Each finger has a telescopic strut that a spring keeps short, and this is the rod inside it. It has to let the strut draw out by 7 mm and then stop it dead, with about 150 N of pull. 600 a year, running dry.

Zero is the inner face of the bronze gland that closes the barrel. The gland is 12 mm long with a 4 mm bore, and outside it an eye with an 8.5 mm collar rests on its outer face when the strut is short. You may go up to 6 mm into the eye. Inside, the barrel has an 8.25 mm bore and its floor is at −24.7 mm. The spring has a 7.4 mm outside and a 6 mm inside diameter. It pushes against the gland at one end and against your rod at the other, and must be 21 mm long when the strut is short.

A rod with one head and several steps is plain lathe work. Stainless 303 turns well and slides dry in bronze without rusting.

The head is 8.1 mm across and 3 mm long. It guides the rod in the barrel, carries the spring at −21 mm and stays 0.7 mm off the floor. The stem is 3.96 mm where it runs in the gland, and ends flush with the gland's outer face in an M3 stud, 5 mm long, for the eye.

The 7 mm stop is a thicker stretch, 5.5 mm across and 14 mm long from the head: 21 − 14 = 7 mm until it meets the gland. It fits inside the spring, so the stop takes no extra length and the spring is never crushed solid. It lands on 11 mm² of bronze, 13 MPa at 150 N. The thinnest section, the 2.3 mm relief behind the thread, sees 36 MPa.

The model, in OpenSCAD:

```openscad
// Strut rod. From the face on which the spring bears; the step meets the gland when the tip is fully curled.

$fn = 96;

CURL = 7;  // the strut draws out so far when the tip curls round the work
RELIEF_D = 2.3;  // behind an M3 stud
RELIEF_L = 1;
LEAD_IN = 0.3;
GLAND_FLANGE = 1;
GLAND_L = 11;
ROD_D = 4;
ROD_STEP_D = 5.5;
ROD_STUD = 5;
PISTON_D = 8.1;
PISTON_L = 3;
SPRING_L = 21;
ROD_SEAT = SPRING_L + GLAND_L + GLAND_FLANGE;

// A piece about z from its half section, as [diameter, z].
module turned(profile) {
    rotate_extrude()
        polygon([for (p = profile) [p[0] / 2, p[1]]]);
}

// The half section of an M3 stud with its relief and its point.
function stud(shoulder, length) =
    let (end = shoulder + length)
    [
        [RELIEF_D, shoulder],
        [RELIEF_D, shoulder + RELIEF_L],
        [3, shoulder + RELIEF_L],
        [3, end - 0.4],
        [2.2, end],
        [0, end]
    ];

step = SPRING_L - CURL;
seat = ROD_SEAT;
d = ROD_D - 0.04;

turned(concat(
    [
        [0, -PISTON_L],
        [PISTON_D - 0.6, -PISTON_L],
        [PISTON_D, LEAD_IN - PISTON_L],
        [PISTON_D, 0],
        [ROD_STEP_D, 0],
        [ROD_STEP_D, step],
        [d, step],
        [d, seat]
    ],
    stud(seat, ROD_STUD)
));
```
